- Fixed foot and drive housing of a 5 kg robot arm; 300 a year.
- Datum: turning axis and underside; x rearward, y right, z up, mm.
- Pedestal: four M10 on a 172 square; Ø6 dowels at (±94, −62).
- Turning gear: Ø110 pilot, face at z 167, 16 M5 on Ø100 driven from below.
- Input bearing: Ø52, z 158.5–165.5, sliding. Lip seal: Ø52, z 150–157.
- Motor, 60 square, below z 27 only Ø52, at x −57.5, down to z 7; M5 hangers from z 157 at (−46, ±42), (−16, ±60).
- Turret: Ø218, underside z 188.8, over 2 mm felt. Its stop meets an M6 screw head at x 116, z 190.
- Connector plate's seat: x 133, z 5–105, 110 wide; four M4, 96 × 86.
- Floor plate: Ø194, six M4 on Ø183.
- At z 157: harness bracket, M5 at (31, 59), (23, 67); earth, M4 at (60, −28).
- Tilt 400 N m, twist 228 N m; knocks, dust.

The base must hold a gear accurately, hide a motor and survive knocks. At 300 a year a sand casting in A356 does this in one piece, with one core forming the inside.

The body is a barrel, Ø204, flaring to Ø218 to meet the turret. Its wall is 5 mm. Away from the rear opening, 400 N m bends it by only 400,000 / (π × 99.5² × 5) = 2.6 MPa, so strength doesn't ask for more.

The gear stands on a deck with 10 mm under its ring, machined from both sides. A Ø172 mouth in the floor passes the motor and the drivers for the gear's screws.

The foot is 18 mm thick. Tilt over an edge pulls two bolts with 400 / 0.172 / 2 = 1.2 kN each, and over a corner one bolt with 400 / 0.243 = 1.6 kN. The underside is relieved by 2 mm between the corners, so it stands on four pads and can't rock on a bulged pedestal.

The casting is poured on its side, with 1.2° of draft and 2 mm of stock on machined faces.

The part in build123d (millimetres):

```python
"""Base."""

import math
from functools import cache
from typing import NamedTuple
from build123d import *

STOCK, DRAFT, LEAD = 2, 1.2, 0.5  # machining stock, degrees of draft, lead-in chamfer
GASKET_GAP = 0.8
TIGHT = 0.02
PITCH = {3: 0.5, 4: 0.7, 5: 0.8, 6: 1, 8: 1.25}
CLEAR = {3: 3.4, 4: 4.5, 5: 5.5}
DRILL_POINT = 140
NEAR, FAR = -1, 1  # the robot's left and right: -y and +y


def facing(origin, normal, x=None):
    """A face's plane; its z points out of the metal."""
    return Plane(origin, x or ((0, 1, 0) if normal[0] else (1, 0, 0)), normal)


def polar(r, angle):
    return (r * math.cos(math.radians(angle)), r * math.sin(math.radians(angle)))


def circle_of(d, count, start=None):
    return [polar(d / 2, (180 / count if start is None else start) + 360 * k / count) for k in range(count)]


def corners_of(u, v, at=(0, 0)):
    return [(at[0] + a * u, at[1] + b * v) for a, b in ((1, 1), (-1, 1), (-1, -1), (1, -1))]


def outline(*corners):
    """A face on XY through corners (u, v) or (u, v, radius)."""
    points, ends = [Vector(*c[:2]) for c in corners], []
    for k, (p, corner) in enumerate(zip(points, corners)):
        if len(corner) == 2:
            ends.append((p, None, p))
            continue
        a, b = (points[k - 1] - p).normalized(), (points[(k + 1) % len(points)] - p).normalized()
        half = math.acos(a.dot(b)) / 2
        run, bulge = corner[2] / math.tan(half), corner[2] * (1 / math.sin(half) - 1)
        ends.append((p + a * run, p + (a + b).normalized() * bulge, p + b * run))
    edges = []
    for (start, middle, end), following in zip(ends, ends[1:] + ends[:1]):
        if middle is not None:
            edges.append(Edge.make_three_point_arc(start, middle, end))
        if (following[0] - end).length > 1e-6:
            edges.append(Edge.make_line(end, following[0]))
    face = Face(Wire(edges))
    return face if face.normal_at().Z > 0 else -face


def oblong(u0, u1, v0, v1, r=0):
    return outline(*[(u, v, r) if r else (u, v) for u, v in ((u0, v0), (u1, v0), (u1, v1), (u0, v1))])


def half_section(corners):
    """What is revolved about Z."""
    return Plane.XZ * outline(*corners)


def across(profile, y0, y1):
    """A side-view profile as a prism from y0 to y1."""
    return Solid.extrude(Plane.XZ.offset(-y0) * profile, (0, y1 - y0, 0))


def tapered(profile, y0, y1, draft=DRAFT):
    """The same, narrowing from y0 to y1."""
    face = Plane.XZ.offset(-y0) * profile
    return Solid.extrude_taper(face if y1 < y0 else -face, (0, y1 - y0, 0), draft)


def drafted(profile, half, draft=DRAFT, edge=0):
    """A side-view profile at the parting y = 0, drawn out to both sides with draft; edge rounds its two rims."""
    with BuildPart() as body:
        add([tapered(profile, 0, side * half, draft) for side in (NEAR, FAR)])
        if edge:
            fillet([e for e in body.edges() if abs(e.center().Y) > half - 0.01], edge)
    return body.part


def peg(on, d0, d1, z0, z1, at=(0, 0)):
    """A cylinder or cone along a plane's z."""
    base = Plane(on.from_local_coords((*at, z0)), on.x_dir, on.z_dir)
    return Solid.make_cylinder(d0 / 2, z1 - z0, base) if d0 == d1 else Solid.make_cone(d0 / 2, d1 / 2, z1 - z0, base)


def spun(on, at, corners):
    return Solid.revolve(half_section(corners), 360, Axis.Z).moved(on.location * Pos(*at))


class Drilled(NamedTuple):
    name: str
    on: Plane
    spots: list
    d: float
    depth: float  # at full diameter
    reamed: bool = False

    def metal(self):
        d, deep = (self.d - 0.2, self.depth + 1) if self.reamed else (self.d, self.depth)
        step = [(self.d / 2, -self.depth), (d / 2, -self.depth)] if self.reamed else []
        return [spun(self.on, at, [(0, 0), (self.d / 2, 0), *step, (d / 2, -deep), (0, -deep - point_of(d))]) for at in self.spots]


class Tapped(NamedTuple):
    name: str
    on: Plane
    spots: list
    d: int
    depth: float  # of the thread

    @property
    def core(self):
        return round(self.d - PITCH[self.d], 1)

    @property
    def drilled(self):
        return self.depth + 2 * PITCH[self.d]

    def metal(self):
        r, c = self.d / 2, self.core / 2
        return [spun(self.on, at, [(0, 0), (r, 0), (r, -self.depth), (c, -self.depth), (c, -self.drilled), (0, -self.drilled - point_of(self.core))]) for at in self.spots]


class Bored(NamedTuple):
    """A round seat, recess or spot face, from its mouth down to a flat floor."""
    name: str
    on: Plane
    d: float
    depth: float
    open_d: float = 0  # what is hollow there already
    fit: bool = False  # H7, or G7 where a bearing slides, with a lead-in
    spots: list = [(0, 0)]
    boss: float = 0  # diameter of what is left standing in its middle

    def metal(self):
        r, left = self.d / 2, self.boss / 2
        mouth = [(r + LEAD, 0), (r, -LEAD)] if self.fit else [(r, 0)]
        return [spun(self.on, at, [(left, 0), *mouth, (r, -self.depth), (left, -self.depth)]) for at in self.spots]


class Faced(NamedTuple):
    """A flat cut over the box (u0, u1, v0, v1); with a corner radius it is a pocket."""
    name: str
    on: Plane  # the finished face
    box: tuple
    stock: float
    corner: float = 0

    def metal(self):
        return [Solid.extrude(self.on * oblong(*self.box, self.corner), self.on.z_dir * self.stock)]


def point_of(d):
    return d / 2 / math.tan(math.radians(DRILL_POINT / 2))


def through(d, wall):
    """The depth of thread that takes a tap clear through a wall."""
    return wall + 2 * PITCH[d] + 0.5


def machine(features):
    """Cuts the features from the part being built: faces and seats one by one, then all holes."""
    holes = [f for f in features if isinstance(f, (Drilled, Tapped))]
    for feature in features:
        if feature not in holes:
            add(feature.metal(), mode=Mode.SUBTRACT)
    if holes:
        add([solid for f in holes for solid in f.metal()], mode=Mode.SUBTRACT)


def top(z):
    return facing((0, 0, z), (0, 0, 1))


def under(z):
    return facing((0, 0, z), (0, 0, -1))


class Gear(NamedTuple):
    """A housed strain wave gear of the hat type. Its z runs from the flexspline's brim at -length to the rigid ring's face at 0."""
    size: int
    outer: float
    inner: float
    length: float
    height: float  # of the outer ring
    outer_circle: float
    outer_count: int
    inner_circle: float
    inner_count: int
    screw: int
    cup: float
    cam: float  # width of the wave generator
    face_ring: float  # bore of the O-ring in the rigid ring's face
    grams: int

    @property
    def outer_holes(self):
        return circle_of(self.outer_circle, self.outer_count)

    @property
    def inner_holes(self):
        return circle_of(self.inner_circle, self.inner_count)

    @property
    def brim_ring(self):
        return self.inner + 4


G32 = Gear(32, 142, 110, 42, 28, 132, 12, 100, 16, 5, 81, 14, 88, 2500)


class Bearing(NamedTuple):
    name: str
    bore: float
    outside: float
    width: float
    flange: float = 0
    seals: str = "2RS"

    @property
    def land(self):
        """Outside diameter of the inner ring."""
        return self.bore + 0.32 * (self.outside - self.bore)

    @property
    def housing(self):
        """The bore that the outer ring is pressed into; small rings bear less squeeze, and the largest needs more to stay tight when warm."""
        return self.outside - (2 * TIGHT if self.outside > 100 else TIGHT if self.outside > 35 else TIGHT / 2)

    @property
    def journal(self):
        """The shaft that the inner ring is pressed on."""
        return self.bore + (TIGHT / 2 if self.bore > 10 else TIGHT / 4)

    @property
    def sliding_housing(self):
        """G7: the outer ring goes in by hand, and can float."""
        return self.outside + TIGHT

    @property
    def sliding_journal(self):
        """g6: the same for the inner ring."""
        return self.bore - TIGHT


B6808 = Bearing("6808", 40, 52, 7)
J1_LIP_SEAL = (40, 52, 7)
FOOT, FOOT_HEIGHT, FOOT_CORNER, FOOT_HOLES, FOOT_HOLE = 205, 18, 16, 172, 12  # four M10 bolts
FOOT_RELIEF, RELIEF_DEPTH = 106, 2
FOOT_SPOT, FOOT_SPOT_DEPTH = 20, 1
FOOT_PINS, FOOT_PIN = [(-94, 62), (94, 62)], 6  # dowel holes in the underside
BARREL_R, FLARE_R, FLARE_FROM, BASE_TOP, BASE_WALL, BASE_BLEND = 102, 109, 155, 187, 5, 6
BOX_BACK, BOX_FLOOR, BOX_EAVE, BOX_SLOPE = 133, 5, 105, 15
BOX_HALF, BOX_WALL = 55, 6
LUG_X, LUG_R, LUG_FROM, LUG_TOP = 116, 9, 173, 190
DECK_UNDER, DECK_TOP, J1_FACE, DECK_FLAT = 157, 169, 167, 154
BASE_MOUTH_R = 86
BOTTOM_D = 194
BOTTOM_SEAT = 5 + GASKET_GAP
BOTTOM_HOLES = circle_of(183, 6, 15)
J1_BEARING, J1_LIP_Z, J1_LIP_BOSS = 158.5, DECK_UNDER - J1_LIP_SEAL[2], 59  # a lip seal in a boss under the bearing keeps the gear's grease off the belt
PILLARS = [(x, side * y) for x, y in ((-46, 42), (-16, 60)) for side in (NEAR, FAR)]
BRACKET_TURN, BRACKET_HOLES, BASE_EARTH = 45, [(64, 20), (64, 31)], (60, -28)  # the bracket is turned aside, to make room for the connector plate's service loop
BOX_MIDDLE = (BOX_FLOOR + BOX_EAVE) / 2
BOX_SCREWS = corners_of(BOX_HALF - 7, (BOX_EAVE - BOX_FLOOR) / 2 - 7)


def lengthwise(profile, x0, x1):
    """A profile (y, z) as a prism along x."""
    return Solid.extrude(Plane.YZ.offset(x0) * profile, (x1 - x0, 0, 0))


def box_profile(wall=0, back=BOX_BACK + STOCK + 1):
    roof = lambda x: BOX_EAVE + 1 - wall + (BOX_BACK - x) * math.tan(math.radians(BOX_SLOPE))
    return outline((70, BOX_FLOOR - 1 + wall), (back, BOX_FLOOR - 1 + wall), (back, roof(back)), (70, roof(70)))


@cache
def base_body():
    lean = FOOT / 2 * math.tan(math.radians(DRAFT))
    with BuildPart() as foot:
        add(drafted(oblong(-FOOT / 2 - lean, FOOT / 2 + lean, -STOCK - lean, FOOT_HEIGHT + lean), FOOT / 2))
        fillet([e for e in foot.edges() if abs(e.center().Y) > 100 and abs(e.center().X) > 100], FOOT_CORNER)
    with BuildPart() as box:
        add(drafted(box_profile(), BOX_HALF))
        fillet([e for e in box.edges() if abs(e.center().Y) > BOX_HALF - 0.1 and e.center().Z > 100], 3)
    with BuildPart() as lug:
        add(drafted(oblong(95, LUG_X + LUG_R, LUG_FROM, LUG_TOP + STOCK), LUG_R + 1))
        fillet([e for e in lug.edges() if abs(e.center().Y) > LUG_R and e.center().X > LUG_X + 5], 5)
    with BuildPart() as root:
        toe = BARREL_R + BASE_BLEND + 1
        revolve(half_section([(0, 5), (toe, 5), (toe, FOOT_HEIGHT - 0.2), (BARREL_R, FOOT_HEIGHT - 0.2, BASE_BLEND), (BARREL_R, 30), (0, 30)]), Axis.Z)
        add(drafted(oblong(-FOOT / 2 - lean, FOOT / 2 + lean, 0, 40), FOOT / 2), mode=Mode.INTERSECT)
    with BuildPart() as body:
        revolve(half_section([(0, 0), (BARREL_R, 0), (BARREL_R, FLARE_FROM + 5, 90), (FLARE_R, BASE_TOP - 2), (FLARE_R, BASE_TOP + STOCK), (0, BASE_TOP + STOCK + 3)]), Axis.Z)
        add(box.part)
        fillet([e for e in body.edges(Select.NEW) if e.center().Z > FOOT_HEIGHT], BASE_BLEND)
        add([foot.part, root.part, lug.part])
    return body.part


@cache
def base_room():
    r, hole, flat, boss = BARREL_R - BASE_WALL, B6808.outside / 2 - 5, DECK_FLAT / 2, J1_LIP_BOSS / 2 + STOCK
    with BuildPart() as passage:
        add(across(box_profile(BOX_WALL + 1, BOX_BACK + STOCK + 2), -BOX_HALF + BOX_WALL, BOX_HALF - BOX_WALL))
        add(Solid.make_box(60, 200, 16, Plane((60, -100, 0))) & peg(Plane.XY, 2 * BARREL_R, 2 * BARREL_R, 0, 16), mode=Mode.SUBTRACT)
        for y, z in BOX_SCREWS:
            corner = oblong(*sorted((y - math.copysign(6, y), 1.3 * y)), *sorted((BOX_MIDDLE + z - math.copysign(6, z), BOX_MIDDLE + 1.6 * z)), 5)
            add(lengthwise(corner, BOX_BACK - 15, BOX_BACK + 5), mode=Mode.SUBTRACT)
    with BuildPart() as room:
        revolve(half_section([(0, -5), (BASE_MOUTH_R, -5), (BASE_MOUTH_R, 15, 4), (r, 24, 8), (r, DECK_UNDER + 3, 10), (flat + 2, DECK_UNDER + 3, 4), (flat - 3, DECK_UNDER - STOCK, 4),
                              (boss + 1, DECK_UNDER - STOCK, 3), (boss, J1_LIP_Z - STOCK), (hole, J1_LIP_Z - STOCK), (hole, DECK_TOP), (BARREL_R - 4, DECK_TOP, 4), (BARREL_R - 2, BASE_TOP + 8), (0, BASE_TOP + 8)]), Axis.Z)
        add(passage.part)
    return room.part


BOX_FACE = facing((BOX_BACK, 0, BOX_MIDDLE), (1, 0, 0))
BASE_CUTS = [
    Faced("foot", under(0), (-108, 108, -106, 106), STOCK + 3),
    Faced("relief across", under(RELIEF_DEPTH), (-FOOT_RELIEF / 2, FOOT_RELIEF / 2, -106, 106), RELIEF_DEPTH),
    Faced("relief along", under(RELIEF_DEPTH), (-108, 108, -FOOT_RELIEF / 2, FOOT_RELIEF / 2), RELIEF_DEPTH),
    Bored("seat of the bottom plate", under(0), BOTTOM_D + 1, BOTTOM_SEAT, 2 * BASE_MOUTH_R),
    Bored("underside of the deck", under(J1_LIP_Z - STOCK - 1), DECK_FLAT, J1_LIP_SEAL[2] + STOCK + 1, boss=J1_LIP_BOSS),
    Bored("seal boss", under(J1_LIP_Z - STOCK - 1), J1_LIP_BOSS + 2, STOCK + 1, 42),
    Bored("J1 lip seal", under(J1_LIP_Z), J1_LIP_SEAL[1], J1_LIP_SEAL[2], 42, True),
    Tapped("bottom plate", under(BOTTOM_SEAT), BOTTOM_HOLES, 4, 6.7),
    Drilled("foot bolts", under(0), corners_of(FOOT_HOLES / 2, FOOT_HOLES / 2), FOOT_HOLE, FOOT_HEIGHT + 2),
    Drilled("foot dowels", under(0), FOOT_PINS, FOOT_PIN, 10, True),
    Bored("rim", top(BASE_TOP + 6), 2 * FLARE_R + 2, 6, 194),
    Bored("stop lug", top(LUG_TOP + 3), 32, 3, spots=[(LUG_X, 0)]),
    Bored("bolt seats", top(FOOT_HEIGHT + 3), FOOT_SPOT, 3 + FOOT_SPOT_DEPTH, spots=corners_of(FOOT_HOLES / 2, FOOT_HOLES / 2)),
    Bored("J1 spigot", top(DECK_TOP), G32.inner, DECK_TOP - J1_FACE, 42, True),
    Bored("J1 lower bearing", top(J1_FACE), B6808.sliding_housing, J1_FACE - J1_BEARING, 42, True),
    Bored("shaft passage", top(J1_BEARING), B6808.outside - 4, 3, 42),
    Drilled("J1 ring screws", top(J1_FACE), G32.inner_holes, CLEAR[G32.screw], J1_FACE - DECK_UNDER + 1),
    Tapped("motor pillars", top(DECK_TOP), PILLARS, 5, through(5, DECK_TOP - DECK_UNDER)),
    Tapped("cable bracket", top(DECK_TOP).rotated((0, 0, BRACKET_TURN)), BRACKET_HOLES, 5, through(5, DECK_TOP - DECK_UNDER)),
    Tapped("earth", top(DECK_TOP), [BASE_EARTH], 4, through(4, DECK_TOP - DECK_UNDER)),
    Tapped("stop screw", top(LUG_TOP), [(LUG_X, 0)], 6, 12),
    Faced("connector face", BOX_FACE, (-58, 58, -54, 54), STOCK + 2),
    Tapped("connector plate", BOX_FACE, BOX_SCREWS, 4, 9),
]

with BuildPart() as base:
    add(base_body())
    add(base_room(), mode=Mode.SUBTRACT)
    machine(BASE_CUTS)

result = base.part
```
